Two suction cups pick up a slip sheet, and this part holds them under an air-driven slide and feeds them vacuum. There are two on each robot, so 1,200 a year.

Datum is the middle of the slide's underside. The slide is 82 mm long and 32 mm wide, with four M5 threads at ±15 mm lengthwise and ±10.5 mm across. The cups hang 90 mm to each side, on G1/4 stems with 9.5 mm of thread; each pulls up to 95 N. The vacuum hose comes to an elbow with a G1/8 thread, 6 mm long, which stands on top, 66 mm from the middle.

A plate runs alongside, 18 mm from the centreline, while the slide travels 175 mm up and down. Bearing housings start 135 mm from the middle at both ends. Keep it light, since it moves in every layer.

Vacuum has to reach two cups from one hose, so the rail is its own pipe. It is sawn from an aluminium manifold extrusion, 32 × 30 mm, that already has an 8.8 mm bore along it. That bore is just the core hole of a G1/8 thread, so both ends are tapped and plugged without drilling.

At 230 mm length it covers both cups and stays 20 mm short of the bearing housings. Its width leaves 2 mm to the plate alongside.

The cup threads come from below and the inlet from above, each drilled until it breaks into the bore. Four 5.5 mm holes run straight through for the M5 screws and pass the bore with a wall of over 3 mm. Bending is slight: 95 N × 75 mm give under 3 MPa at the screw holes. Anodising protects it.

The part in FreeCAD (millimetres):

```python
"""Cup rail. z = 0 is its underside; the datum, the middle of the slide's underside, lies on its top at z = 30."""

import math
import FreeCAD as App
import Part
from FreeCAD import Vector

CLEAR = {3: 3.4, 4: 4.5, 5: 5.5, 6: 6.6, 8: 9, 10: 11, 12: 13.5, 16: 17.5, 24: 26}
G18 = (9.73, 0.907)
G14 = (13.16, 1.337)
DRILL_POINT = 140


def grid(xs, ys):
    return [(x, y) for x in xs for y in ys]


def turned(profile):
    """The profile (r, z) revolved about z."""
    points = [Vector(r, 0, z) for r, z in profile]
    face = Part.Face(Part.makePolygon(points + points[:1]))
    return face.revolve(Vector(0, 0, 0), Vector(0, 0, 1), 360)


def tapped(position, direction, d, depth, pitch):
    """The cutter for a threaded hole that enters at position and runs along direction."""
    r = d / 2
    core, deep = tap_drill(d, depth, pitch)
    point = 1 / math.tan(math.radians(DRILL_POINT / 2))
    tool = turned([(0, -1), (r, -1), (r, depth), (core / 2, depth), (core / 2, deep), (0, deep + core / 2 * point)])
    tool.Placement = App.Placement(position, App.Rotation(Vector(0, 0, 1), direction))
    return tool


def tap_drill(d, depth, pitch):
    """Diameter and depth of the hole under a thread."""
    return round((d - pitch) * 20) / 20, depth + 3 * pitch


RAIL_L, RAIL_W, RAIL_H, RAIL_BORE, RAIL_BORE_Z, CUP_X, RAIL_INLET = 230, 32, 30, 8.8, 19, 90, 66
END_PLUG_DEPTH = 10

UP = Vector(0, 0, 1)
DOWN = Vector(0, 0, -1)
ALONG = Vector(1, 0, 0)

rail = Part.makeBox(RAIL_L, RAIL_W, RAIL_H, Vector(-RAIL_L / 2, -RAIL_W / 2, 0))
rail = rail.cut(Part.makeCylinder(RAIL_BORE / 2, RAIL_L + 2, Vector(-RAIL_L / 2 - 1, 0, RAIL_BORE_Z), ALONG))

rail_screws = [
    Part.makeCylinder(CLEAR[5] / 2, RAIL_H + 2, Vector(x, y, -1))
    for x, y in grid((-15, 15), (-10.5, 10.5))
]
cup_ports = [tapped(Vector(x, y, 0), UP, G14[0], 11, G14[1]) for x, y in grid((-CUP_X, CUP_X), [0])]
rail_port = tapped(Vector(RAIL_INLET, 0, RAIL_H), DOWN, G18[0], 7, G18[1])
# The bore is itself the tap drill hole of the end plugs
rail_ends = [
    Part.makeCylinder(G18[0] / 2, END_PLUG_DEPTH + 1, Vector(x, 0, RAIL_BORE_Z), ALONG)
    for x in (RAIL_L / 2 - END_PLUG_DEPTH, -RAIL_L / 2 - 1)
]

for tool in [*rail_screws, *cup_ports, rail_port, *rail_ends]:
    rail = rail.cut(tool)

result = rail.removeSplitter()
Part.show(result)
```
